A welded trestle carries the front of a generator set's engine on two rubber isolators, and we need the sole that joins the trestle to one isolator; 100 are needed a year. From the isolator's vertical axis, two upright walls 8 mm thick stand on the sole with their outer faces 58 mm to either side and their lower corners 70 mm outboard, and a cross web 8 mm thick stands 52 mm inboard. The isolator has a flat top with an M16 thread on its axis, pushes up with as much as 600 kg, and shakes with the engine in a plant room.

The sole has to spread one central push into two walls, so it is a flat plate of S235, laser-cut and welded in. It measures 116 × 140 × 12 mm. The 116 brings its edges flush with the walls' outer faces. The 140 reaches the walls' outboard corners on one side and runs 14 mm past the web on the other, which leaves room for a weld.

The worst bending is across the 108 mm between wall centres: 5.9 kN × 108 / 4 = 159 N m. At the bolt hole 122.5 mm of width is left, which gives a section modulus of 2,940 mm³ and 54 MPa. That is under a quarter of the yield strength and leaves room for shocks in transport.

One 17.5 mm hole passes the M16 bolt with enough play to find the isolator's thread after welding.

The model, in CadQuery:

```python
"""Trestle foot."""

import cadquery as cq

TRESTLE_Y = 205
LEG_T = 12
TRESTLE_W = 116
TRESTLE_SPAN = 275

CLEARANCE = {4: 4.5, 5: 5.5, 6: 6.6, 8: 9, 10: 11, 12: 13.5, 14: 15, 16: 17.5, 20: 22}

result = (
    cq.Workplane("XY")
    .rect(TRESTLE_W, 2 * (TRESTLE_SPAN - TRESTLE_Y))
    .circle(CLEARANCE[16] / 2)
    .extrude(LEG_T)
)
```
